This is the base plate of a three-wheeled lifting machine's chassis, and everything else is welded up from it. The datum is the front axle's centre line: x rearward, y from the middle.

The front walls have outer faces at y = ±160 from x = −70 to 180. The body's side plates have inner faces at y = ±286.4 from 180 to 680. The rear walls have outer faces at ±200; they stand on the plate from 680 to 880 and run on above it to 1272.

Two upright beams at y = ±33 to ±43 take up to 33 kN, at the oil's relief pressure, from a cylinder at x = 450; bulkheads at their ends share it. Two 24 kg batteries are held by M8 rods at x = 199 and 481, y = ±217. Four tanks need M6 screws at x = 530 and 614, y = ±60 and ±270.

A swinging arm stops against the underside: when down at x = 28 on the centre line, when up across the nose at x = −31. The underside must clear the ground by 100 mm. 100 a year.

One plate, 950 mm long, carries all the walls. Its outline shows where the outer ones go, but nothing on it places the two upright beams or holds a wall square, so the chassis is still welded in a jig. It steps from 320 mm wide at the nose to 572.7 mm in the body and 400 mm at the rear. In the body it leaves 0.05 mm to each side plate for welding.

I use 8 mm S355. The upright beams and bulkheads carry the cylinder's 33 kN in bending, and the floor acts as their lower flange. The same thickness gives an M8 rod a full diameter of thread, so the battery rods and tank screws need no welded nuts.

It is a flat laser blank without bends. The four M8 and eight M6 holes are drilled and tapped. No flange or screw head of its own hangs below it, which keeps the ground clearance and leaves a plain face for the arm's two stops. It is powder coated with the finished chassis.

CAD program (build123d, mm):

```python
"""Floor. x = 0 is the front axle; z = 0 is the plate's underside, 40 below the axle's centre line and 110 above the ground."""

import math
from build123d import *

FLOOR_Z, FLOOR_T, FLOOR_END = 110, 8, 880
FRAME_T = 8
BODY_FRONT, BODY_HALF, SIDE_T = 180, 300, 3
BODY_INSIDE = BODY_HALF - SIDE_T
CREASE_Z, TUCK = 312, 3  # the side plates lean in below the crease
BULKHEAD_X = 672
BODY_REAR = BULKHEAD_X + FRAME_T
NOSE_HALF = 160
NOSE_X = -70
REAR_HALF = 200
BATTERY_AT = (340, 195)
TRAY_Y = 217
TRAY_ROD_X = 141
TANK_X = (530, 614)
TANK_Y = 165
TANK_PITCH = 210
CUT = Mode.SUBTRACT


def tan(degrees):
    return math.tan(math.radians(degrees))


def body_inside(z):
    """Half the width between the side plates."""
    return BODY_INSIDE - max(CREASE_Z - z, 0) * tan(TUCK)


TRAY_RODS = [(BATTERY_AT[0] + i * TRAY_ROD_X, side * TRAY_Y) for side in (-1, 1) for i in (-1, 1)]
TANK_SCREWS = [(x, side * TANK_Y + i * TANK_PITCH / 2) for side in (-1, 1) for x in TANK_X for i in (-1, 1)]


def lengthwise(points):
    """A whole outline from the half whose second coordinate is positive."""
    return [*points, *((a, -b) for a, b in points[::-1])]


def holes(d, *points):
    with Locations(*points):
        Circle(d / 2, mode=CUT)


half = body_inside(FLOOR_Z) - 0.05
with BuildPart() as floor:
    with BuildSketch():
        Polygon(*lengthwise([(NOSE_X, NOSE_HALF), (BODY_FRONT, NOSE_HALF), (BODY_FRONT, half), (BODY_REAR, half),
                             (BODY_REAR, REAR_HALF), (FLOOR_END, REAR_HALF)]), align=None)
        holes(8, *TRAY_RODS)
        holes(6, *TANK_SCREWS)
    extrude(amount=FLOOR_T)

result = floor.part
```
